A bench force tester needs the sides and roof of its housing. x runs forward from the rear, y from the centre line, z up from the base plate.

- The base is 430 x 180 mm; the housing sits flush on it.
- M4 screws come up through the base at x = 15, 150, 280 and 415, y = ±79. No screw may show from outside.
- A rear wall and a front panel, both 177 mm wide, are welded in between the sides. The rear wall's top corners have a 16.5 mm radius.
- The front panel's outer face runs back along a deck at z = 60, up a step at x = 173 to z = 97, then back at 47 degrees to the roof at z = 180. Its bends have a radius, on that face, of 3.5 mm at the deck's front edge and the step's top, and 2 mm at the step's foot.
- A push button with a 19 mm thread sits in the roof at x = 50, y = 0.
- Hands touch every edge. The housing must not rust, and carries no test force.
- 300 a year.

The shell has to close three sides, meet two welded panels and hide its screws. One 1.5 mm DC01 sheet, laser-cut and bent, forms both sides and the roof, so no seam runs along the top.

Each side ends in an inward flange, 18 mm wide from the outer face. Four 5.4 mm holes per flange take M4 clinch nuts, and the screws enter from below.

The shoulders are rolled to 18 mm outside, which leaves the 16.5 mm that the rear wall needs. The side edges follow the front panel's profile, so the panel lies flush between them.

At the brow, 0.6 mm of the roof's edge is ground flush with the slope. The rest of its thickness forms a groove for the weld. Welded edges are then rounded to 1.2 mm, close to what the sheet allows. Powder coat keeps off rust, and the button's 19.4 mm hole leaves room for it.

CAD program (build123d, mm):

```python
"""Shell. Both sides and the roof in one sheet, with an inward flange under each side. Its edges are ground flush with the panels and rounded."""

import math
from build123d import *

CLINCH_HOLE = {3: 4.2, 4: 5.4}
LENGTH = 430
WIDTH = 180
SHEET, BEND_R, DRESS_R = 1.5, 2, 1.2  # DRESS_R: the welded edges, as round as the sheet allows
OUTER_R = BEND_R + SHEET
DECK_H, KNEE_H, ROOF_H = 60, 97, 180
STEP_X, SLOPE, SHOULDER_R = 173, 47, 18
SIN, COS = math.sin(math.radians(SLOPE)), math.cos(math.radians(SLOPE))
SLOPE_L = (ROOF_H - KNEE_H) / SIN
BROW_X, INNER_W = STEP_X - SLOPE_L * COS, WIDTH - 2 * SHEET
BROW_FLUSH = 0.6  # so much of the roof's edge is ground flush with the slope; the rest is the weld's groove
FLANGE_W = 18
HOUSING_SCREWS = [(x, y) for x in (15, 150, 280, 415) for y in (-79, 79)]
POWER_X = 50
POWER_HOLE = 19.4
DOWN = (Align.CENTER, Align.CENTER, Align.MAX)


def slope(s, z=0):
    """The console's sloped face, s up from the knee: x across, y up the slope, z outward."""
    return Plane((STEP_X - s * COS, 0, z + KNEE_H + s * SIN), x_dir=(0, 1, 0), z_dir=(SIN, 0, COS))


def both(size):
    return -size / 2, size / 2


def mirrored(half):
    """The points of half an outline, and those of the other half after them."""
    return half + [(-p[0], *p[1:]) for p in half[::-1]]


def block(x, y, z, mode=Mode.ADD):
    """A box between two values on each axis."""
    with Locations((sum(x) / 2, sum(y) / 2, sum(z) / 2)):
        Box(x[1] - x[0], y[1] - y[0], z[1] - z[0], mode=mode)


def outline(plane, points):
    """A polygon on a plane; a third number rounds that corner."""
    with BuildSketch(plane) as sketch:
        Polygon(*[p[:2] for p in points], align=None)
        for u, v, radius in (p for p in points if len(p) == 3):
            fillet(sketch.vertices().sort_by_distance((u, v, 0))[0], radius)
    return sketch.sketch


def bore(d, depth):
    Cylinder(d / 2, depth, align=DOWN, mode=Mode.SUBTRACT)


def wall_outline(x, height, *radius):
    """An end wall that fits inside the shell and between its flanges."""
    right = [(WIDTH / 2 - FLANGE_W, 0), (WIDTH / 2 - FLANGE_W, SHEET), (INNER_W / 2, SHEET, BEND_R), (INNER_W / 2, height, *radius)]
    return outline(Plane.YZ.offset(x), mirrored(right))


side = [(0, 0), (LENGTH, 0), (LENGTH, DECK_H, OUTER_R), (STEP_X, DECK_H, BEND_R), (STEP_X, KNEE_H, OUTER_R), (BROW_X, ROOF_H), (0, ROOF_H)]
outside = mirrored([(WIDTH / 2, 0, OUTER_R), (WIDTH / 2, ROOF_H, SHOULDER_R)])
with BuildPart() as brow:
    extrude(outline(Plane.YZ, mirrored([(WIDTH / 2 - BROW_FLUSH, 0), (WIDTH / 2 - BROW_FLUSH, ROOF_H - BROW_FLUSH, SHOULDER_R - BROW_FLUSH)])), amount=STEP_X, dir=(1, 0, 0))
    split(bisect_by=slope(0), keep=Keep.TOP)
with BuildPart() as shell:
    extrude(outline(Plane.YZ, outside), amount=LENGTH, dir=(1, 0, 0))
    extrude(outline(Plane.XZ, side), amount=WIDTH, both=True, mode=Mode.INTERSECT)
    fillet(shell.edges().filter_by(Axis.Y).group_by(Axis.Z)[-1], DRESS_R)  # from the roof's two edges, all the way round
    extrude(wall_outline(0, ROOF_H - SHEET, SHOULDER_R - SHEET), amount=LENGTH, dir=(1, 0, 0), mode=Mode.SUBTRACT)
    thicken(brow.faces().filter_by(GeomType.CYLINDER), SHEET, both=True, mode=Mode.SUBTRACT)
    block((BROW_X + BROW_FLUSH * COS / SIN, STEP_X), both(WIDTH - 2 * SHOULDER_R), (ROOF_H - SHEET, ROOF_H), Mode.SUBTRACT)
    with Locations((POWER_X, 0, ROOF_H)):
        bore(POWER_HOLE, SHEET)
    with Locations(*[(x, y, SHEET) for x, y in HOUSING_SCREWS]):
        bore(CLINCH_HOLE[4], SHEET)

result = shell.part
```
